- Carries torque from a small motor to a propeller shaft that runs in its own bearings.
- Datum: the motor's front face, z = 0, z toward the propeller.
- Motor: 15 mm pilot to z = 2; shaft 6 mm to z = 14, with a flat 2.5 mm from its axis.
- Propeller shaft: 5.94 mm, starts at z = 16. A 2 mm cross pin of 316, 12 mm long, is pressed through it at z = 19. It floats 0.2 mm axially.
- Around both: a fixed tube of 15.05 mm bore. A bearing starts at z = 23.
- Torque 0.17 N m, 0.20 peak, both directions, 5,000 rpm.
- Must part by a straight pull when the motor is withdrawn.
- Dry housing, but a leak may bring salt water. 240 a year.

Two shafts on separate bearings never line up perfectly, so the joint must drive without clamping both. This one grips the motor and only pushes the pin.

It is a turned 316 sleeve, 14 mm across, from z = 3 to 21.5. That leaves 0.5 mm to the tube, 1 mm to the pilot and 1.5 mm to the bearing. The bore is 6.02 mm on the motor's shaft and opens to 6.4 mm over the propeller shaft, 0.23 mm clear all round. An M3 set screw at z = 9 bears on the flat and ends below the surface.

A milled slot, 2.1 mm wide and 4.5 mm deep, takes the pin with room at both ends, so no thrust reaches the motor. At peak each side of the pin pushes with 200 / (2 x 4.6) = 22 N if the shafts line up; when they don't, one side takes it all, 200 / 4.6 = 43 N. The round pin meets the flat wall in a line 2.8 mm long, so by Hertz the pressure is then √(43 / 2.8 x 106,000 / (π x 1)) = about 720 MPa, and more at the pin's ends until they bed in. Soft 316 yields a little there, but its hardness, about 1,500 MPa, keeps the pin from sinking in. Pin and sleeve are both 316 and rub at every turn, which galls them if dry, so the pin and the slot's walls get a thin coat of molybdenum disulphide paste at assembly, and again whenever the motor has been out. Its solid film stays on the steel, where 5,000 rpm would fling plain grease out of the open slot. The open slot lets the motor pull straight off.

CAD program (CadQuery, mm):

```python
"""Drive dog. The motor's front face, the brief's z = 0, lies at z = 89 here."""

import cadquery as cq

SHAFT_D = 6
SHAFT_FROM = 105
DOG_D, DOG_FROM, DOG_TO, DOG_SLOT, DOG_SLOT_DEPTH, SET_SCREW_Z = 14, 92, 110.5, 2.1, 4.5, 98
DOG_BORE, DOG_PLAY_D = SHAFT_D + 0.02, SHAFT_D + 0.4
SET_SCREW_D = 3

dog = (
    cq.Workplane("XZ")
    .polyline([
        (DOG_BORE / 2, DOG_FROM + 0.3),
        (DOG_BORE / 2 + 0.3, DOG_FROM),
        (DOG_D / 2 - 0.4, DOG_FROM),
        (DOG_D / 2, DOG_FROM + 0.4),
        (DOG_D / 2, DOG_TO - 0.4),
        (DOG_D / 2 - 0.4, DOG_TO),
        (DOG_PLAY_D / 2 + 0.4, DOG_TO),
        (DOG_PLAY_D / 2, DOG_TO - 0.4),
        (DOG_PLAY_D / 2, SHAFT_FROM - 1),
        (DOG_BORE / 2, SHAFT_FROM - 1),
    ])
    .close()
    .revolve(360, (0, 0), (0, 1))
)

# Pin and slot are both 316: they get molybdenum disulphide paste at assembly, or they gall.
slot = (
    cq.Workplane("XY", origin=(0, 0, DOG_TO - DOG_SLOT_DEPTH))
    .rect(DOG_SLOT, 2 * DOG_D)
    .extrude(2 * DOG_SLOT_DEPTH)
)

# The set screw's thread runs from the outside into the bore.
set_screw = (
    cq.Workplane("YZ", origin=(0, 0, SET_SCREW_Z))
    .circle(SET_SCREW_D / 2)
    .extrude(DOG_D)
)

result = dog.cut(slot).cut(set_screw)
```
